- Carries a ball nut along its screw and pulls a push rod that stands beside the screw, in a robot finger's drive. The screw may see thrust only. 150 a year, greased.
- Datum: screw axis, z = 0 at the slider's top, x toward the rod.
- Ball nut: body 8 mm across and 6 long, entering from below; a ridge 0.1 mm high crosses its top, and its uppermost 1.3 mm has two flats 7 mm apart, at 45° to the neck's, that clear the rod's eye; neck 6.4 mm with flats 5.6 apart. A ring of 7.4 mm is screwed on above. The nut must not turn, and must be free to shift 0.15 mm and to rock.
- Rod end: 2 mm pin along y at x = 6.5, z = −1.9; ball 2.5 mm wide, eye 4.8 mm across. The rod leans.
- Housing, anodised aluminium: bore 9.8 mm round the screw, a 6.3 mm way toward x, and a 4 mm bore at x = 7.6 for guiding, open far below the slider.
- In some housings a fixed stop reaches to 4.3 mm from the screw axis, about 100° round from x on either hand, and catches the slider at the top.
- Load: 178 N steadily, 200 N at most.

The rod pulls 6.5 mm off the screw, so the slider wants to tip. Guided over 16 mm, it presses its bores with 200 × 6.5 / 16 = 81 N. That length does not fit into the skirt, which is 8 mm, so a 3.92 mm leg runs 17 mm further down in its own bore.

Phosphor bronze slides well on anodised aluminium with grease, where bare aluminium would gall, and the piece is milled whole, skirt and leg in one set-up. The skirt is a cup round the nut, 9.72 mm outside and 8.3 inside, which leaves a 0.71 mm wall and the nut's 0.15 mm of float.

A thin web lies between nut and ring. Its hole has two flats that hold the nut from turning, and a ridge 0.1 mm high on top lets the ring rock.

The ear is 6 mm wide with a 2.6 mm slot for the ball. The slot's upper edges are bevelled for the leaning rod. The pin is pressed into 1.98 mm holes. A flute in each flank lets the stop in, so one slider serves either hand.

The model, in build123d:

```python
"""Slider. The ball nut floats sideways in the web and rocks on a ridge, so that the screw takes only thrust; the flats hold it from turning."""

import math
from build123d import *

def polar(radius, angle):
    return Vector(radius, 0).rotate(Axis.Z, angle)


def heading(v):
    return math.degrees(math.atan2(v.Y, v.X))


Y = Vector(0, 1, 0)
Z = Vector(0, 0, 1)
UP = (Align.CENTER, Align.CENTER, Align.MIN)
PIN_TIGHT = 1.98
EDGE_BEVEL = 0.5
NUT_BODY = (8, 6)
NUT_D = 6.4
NUT_FLATS = 5.6
NUT_SKEW = 45
SLIDER_BORE = 9.8
SLIDER_PLAY = 0.08
SLIDER_LONG = 8
NUT_FLOAT = 0.15
SKIRT_BORE, SKIRT_LEAD = NUT_BODY[0] + 2 * NUT_FLOAT, 0.5
FLUTE_AT, FLUTE_D, FLUTE_LONG = polar(5.3, 100), 2.6, 3.7  # one in each side of the skirt; the slider stop meets its end
EAR_WIDE = 6
EAR_END = 6.6
EAR_BLEND = 6
EAR_BALL, EAR_FLOOR = Vector(6.5, 0, -1.9), -4.6
LEG_AT, LEG_BORE, LEG_LONG, LEG_POINT = 7.6, 4, 17, 1.2
WEB_TOP, WEB_BOTTOM, WEB_END, RIDGE_WIDE, RIDGE_HIGH = -0.7, -1.9, 4.6, 1.2, 0.1  # the web lies between the nut's body and its ring
FORK_GAP = 2.6


def level(z=0):
    return Plane.XY.offset(z)


def slab(x0, x1, y0, y1, z0, z1, mode=Mode.ADD):
    with Locations((min(x0, x1), min(y0, y1), min(z0, z1))):
        Box(abs(x1 - x0), abs(y1 - y0), abs(z1 - z0), align=Align.MIN, mode=mode)


def boss(at, way, d, high):
    with Locations(Plane(at, z_dir=way)):
        Cylinder(d / 2, high, align=UP)


def hole(at, way, d, deep, lead=0):
    """A round hole from at, with a 45 degree lead-in or countersink."""
    with Locations(Plane(at, z_dir=way)):
        Cylinder(d / 2, deep, align=UP, mode=Mode.SUBTRACT)
        if lead:
            Cone(d / 2 + lead, d / 2, lead, align=UP, mode=Mode.SUBTRACT)


def chain(*discs):
    """Circles (centre, radius), each joined to the next by their tangents."""
    with BuildSketch() as sketch:
        for centre, radius in discs:
            with Locations(Vector(centre)):
                Circle(radius)
        for (a, ra), (b, rb) in zip(discs, discs[1:]):
            a, b = Vector(a), Vector(b)
            way, turn = heading(b - a), math.degrees(math.acos((ra - rb) / (b - a).length))
            Polygon(a + polar(ra, way - turn), b + polar(rb, way - turn), b + polar(rb, way + turn), a + polar(ra, way + turn), align=None)
    return sketch.sketch


def between(x0, x1, y0, y1, mode=Mode.ADD):
    with Locations((min(x0, x1), min(y0, y1))):
        Rectangle(abs(x1 - x0), abs(y1 - y0), align=Align.MIN, mode=mode)


def corners(sketch, hollow):
    """The sharp corners of a sketch: its hollow ones, or its pointed ones."""
    found = []
    for area in sketch.sketch_local.faces():
        for corner in area.vertices():
            at = Vector(corner)
            into = sum((edge % end * (1 - 2 * end) for edge in area.edges() for end in (0, 1) if (edge @ end - at).length < 1e-5), Vector())
            if into.length > 0.1 and area.is_inside(at + into.normalized() * 0.02) != hollow:
                found.append(corner)
    return found


def keyhole(body, ear):
    """A slider's outline, or its way's: the round body, and the ear along +x."""
    with BuildSketch() as plan:
        Circle(body / 2)
        add(chain(((0, 0), ear / 2), ((EAR_END, 0), ear / 2)))
        fillet(corners(plan, hollow=True), EAR_BLEND)
    return plan.sketch


def nut_neck(play=0):
    """The ball nut's neck with its two flats, or with play the slider's hole for it."""
    with BuildSketch() as section:
        Circle(NUT_D / 2 + play)
        Rectangle(2 * NUT_D, NUT_FLATS + 2 * play, rotation=NUT_SKEW, mode=Mode.INTERSECT)
    return section.sketch


skirt = SLIDER_BORE - SLIDER_PLAY
with BuildPart() as slider:
    extrude(level(-SLIDER_LONG) * keyhole(skirt, EAR_WIDE), SLIDER_LONG, Z)
    rim = chain(((0, 0), skirt / 2 - SKIRT_LEAD), ((2 * EAR_END, 0), skirt / 2 - SKIRT_LEAD))
    extrude(level(-SLIDER_LONG) * rim, SLIDER_LONG, Z, taper=-45, mode=Mode.INTERSECT)
    for hand in (1, -1):
        hole((FLUTE_AT.X, hand * FLUTE_AT.Y, 0), -Z, FLUTE_D, FLUTE_LONG)
    boss((LEG_AT, 0, -SLIDER_LONG), -Z, LEG_BORE - SLIDER_PLAY, LEG_LONG)
    chamfer(slider.faces().sort_by(Axis.Z)[0].edges(), LEG_POINT)
    slab(0, 2 * EAR_END, -FORK_GAP / 2, FORK_GAP / 2, EAR_FLOOR, 0, Mode.SUBTRACT)
    with BuildSketch(level(-EDGE_BEVEL)):  # a lead-in, and room for the leaning rod
        between(0, 2 * EAR_END, -FORK_GAP / 2, FORK_GAP / 2)
    extrude(amount=EDGE_BEVEL, taper=-45, mode=Mode.SUBTRACT)
    slab(-skirt, WEB_END, -skirt, skirt, WEB_TOP, 0, Mode.SUBTRACT)
    with BuildSketch(level(WEB_TOP)):
        between(-skirt, WEB_END, -skirt, skirt)
        Rectangle(RIDGE_WIDE, 2 * skirt, rotation=NUT_SKEW, mode=Mode.SUBTRACT)
    extrude(amount=-RIDGE_HIGH, mode=Mode.SUBTRACT)
    extrude(nut_neck(NUT_FLOAT), WEB_BOTTOM, mode=Mode.SUBTRACT)
    hole(-Z * SLIDER_LONG, Z, SKIRT_BORE, SLIDER_LONG + WEB_BOTTOM)
    hole(EAR_BALL - Y * EAR_WIDE / 2, Y, PIN_TIGHT, EAR_WIDE)

result = slider.part
```
